A robot's forearm leaves its elbow joint at a right angle. One hollow piece must turn that corner. The datum is the point where the two centre-lines cross.

1. Both connections meet their neighbours 65 mm from the datum, at 90° to each other.
2. Each neighbour has teeth at 15° pitch with 30° flanks, between 77 and 89 mm diameter, and one wide tooth on the side toward the other connection.
3. Wedge clamps grip behind the lips, with a groove root of 90 mm and a bore of 85 mm. Keep 7 mm behind each meeting plane free for them.
4. The neighbouring elbow housing is 114 mm in diameter, and the outside should run on from it.
5. It carries 150 Nm in use and 280 Nm when a brake slips.
6. Wires with plugs are fed through and mustn't catch.
7. It is touched by people and wiped clean.
8. 5,000 are needed a year.

A curved hollow can't be bored from solid, and a steel core couldn't be drawn out of it. A sand core can be shaken out through the two openings, so the bend is gravity die cast in A356 and treated to T6. At 5,000 a year that pays for the die.

The body is a round pipe bend, 113 mm across on a 58 mm centre-line radius, with a 4 mm wall. Inside, a cone 12 mm long leads from each narrow neck out to the wall. It carries the bending across and guides the plugs. Ahead of it, 7.5 mm behind each meeting plane, a 1.5 mm chamfer at 45° leads from the 77 mm flange bore into the cored 74 mm bore. Without it a plug would catch there on a square ledge, 1.5 mm high. The chamfer is turned along with the flange, until it runs out all round in the cast bore.

Both flanges are turned and toothed after casting, with a recess for each wide tooth. The weakest ring is the neck behind the lip, 84 mm outside and 77 mm inside. At 280 Nm it sees about 16 MPa before the notch effect, which 1 mm root radii soften. Powder coat gives a surface that wipes clean.

The part in CadQuery (millimetres):

```python
"""Elbow bend."""

from math import cos, radians, sin, tan
import cadquery as cq

UPPER_OFFSET = 176
FORE_OFFSET = 39


class MEDIUM:
    """The elbow's size of joint: its housing, and the toothed connections."""
    radius, out, band = 57, 65, 14
    bore, neck, lip, teeth = 38.5, 42, 44.5, 24


CAST_STOCK = 1.5  # the cored bore behind each connection is this much narrower
BRANCH_STEP = 0.5  # a branch is this much slimmer than its barrel
FLANK, TOOTH, KEY_RECESS, LIP_BACK, NECK_ROOT = 30, 1.2, 1.4, 2.7, 1  # toothed flanges
BEND = UPPER_OFFSET - FORE_OFFSET - MEDIUM.out - MEDIUM.band  # centre-line radius of the elbow bend
BEND_WALL, BEND_END, BEND_CONE = 4, 5, 12  # inside, a cone leads from each neck out to the wall


def polar(radius, angle):
    return radius * cos(radians(angle)), radius * sin(radians(angle))


def lip_back(j, radius):
    return LIP_BACK + (j.lip - radius) * tan(radians(FLANK))


def groove_root(j, radius):
    """Depth of a tooth gap under the middle plane."""
    return radius * tan(radians(90 / j.teeth)) * tan(radians(FLANK))


def groove_angles(j):
    return [360 * (k + 0.5) / j.teeth for k in range(j.teeth)]


def toothed_socket(j):
    """A toothed flange, with its tooth gaps and the recess for the plug's one wide tooth."""
    shoulder, back = -j.band / 2, -lip_back(j, j.neck)
    run = NECK_ROOT * tan(radians((90 - FLANK) / 2))  # from the flank's corner to the ends of its fillet
    flank_end = polar(run, FLANK)
    socket = (
        cq.Workplane("XZ")
        .moveTo(j.neck, shoulder - 1)
        .lineTo(j.neck + NECK_ROOT + 0.2, shoulder)
        .lineTo(j.neck + NECK_ROOT, shoulder)
        .tangentArcPoint((j.neck, shoulder + NECK_ROOT), relative=False)
        .lineTo(j.neck, back - run)
        .tangentArcPoint((j.neck + flank_end[0], back + flank_end[1]), relative=False)
        .lineTo(j.lip, -LIP_BACK)
        .lineTo(j.lip, TOOTH)
        .lineTo(j.bore, TOOTH)
        .lineTo(j.bore, shoulder - 1)
        .close()
        .revolve(360, (0, 0, 0), (0, 1, 0))
    )

    near, far = j.bore - 1, j.lip + 1
    root, high = -groove_root(j, near), TOOTH + 1
    half = (high - root) / tan(radians(FLANK))
    vee = cq.Wire.makePolygon(
        [cq.Vector(near, 0, root), cq.Vector(near, half, high), cq.Vector(near, -half, high)], close=True
    )
    gap = cq.Solid.extrudeLinear(vee, [], cq.Vector(far - near, 0, -groove_root(j, far) - root))
    for a in groove_angles(j):
        socket = socket.cut(gap.rotate(cq.Vector(0, 0, 0), cq.Vector(0, 0, 1), a))

    edge = [polar(r, way * 180 / j.teeth) for r, way in ((near, -1), (far, -1), (far, 1), (near, 1))]
    recess = (
        cq.Workplane("XY", origin=(0, 0, -KEY_RECESS))
        .polyline(edge)
        .close()
        .extrude(KEY_RECESS + high)
    )
    return socket.cut(recess)


BEND_PORTS = (
    cq.Location(cq.Vector(0, 0, BEND + MEDIUM.band / 2)),
    cq.Location(cq.Plane(origin=(BEND + MEDIUM.band / 2, 0, 0), xDir=(0, 0, 1), normal=(1, 0, 0))),
)


def bend_body(radius):
    return (
        cq.Workplane("XY", origin=(0, 0, BEND))
        .circle(radius)
        .revolve(90, (BEND, 0, 0), (BEND, -1, 0))
    )


def bend_room():
    wide, bore, end = MEDIUM.radius - BRANCH_STEP - BEND_WALL, MEDIUM.bore - CAST_STOCK, -MEDIUM.band / 2 - BEND_END
    slope = BEND_CONE / (wide - bore)
    end_wall = (
        cq.Workplane("YZ")
        .polyline([
            (0, 0),
            (0, end + slope),
            (bore - 1, end + slope),
            (wide + 4, end - BEND_CONE - 4 * slope),
            (wide + 4, 0),
        ])
        .close()
        .revolve(360, (0, 0, 0), (0, 1, 0))
    )
    reach = CAST_STOCK + 1  # the cone runs on past the chamfer at both ends
    # turned chamfer, which leads plugs into the cored bore
    lead = cq.Solid.makeCone(
        MEDIUM.bore - reach,
        MEDIUM.bore + reach,
        2 * reach,
        pnt=cq.Vector(0, 0, -MEDIUM.band / 2 - 0.5 - reach),
    )
    cored_bore = cq.Workplane("XY").cylinder(2 * MEDIUM.band, bore).union(lead)

    room = bend_body(wide)
    for port in BEND_PORTS:
        room = room.cut(end_wall.val().moved(port))
    for port in BEND_PORTS:
        room = room.union(cored_bore.val().moved(port))
    return room


bend = bend_body(MEDIUM.radius - BRANCH_STEP).cut(bend_room())
socket = toothed_socket(MEDIUM)
for port in BEND_PORTS:
    bend = bend.union(socket.val().moved(port))

result = bend
```
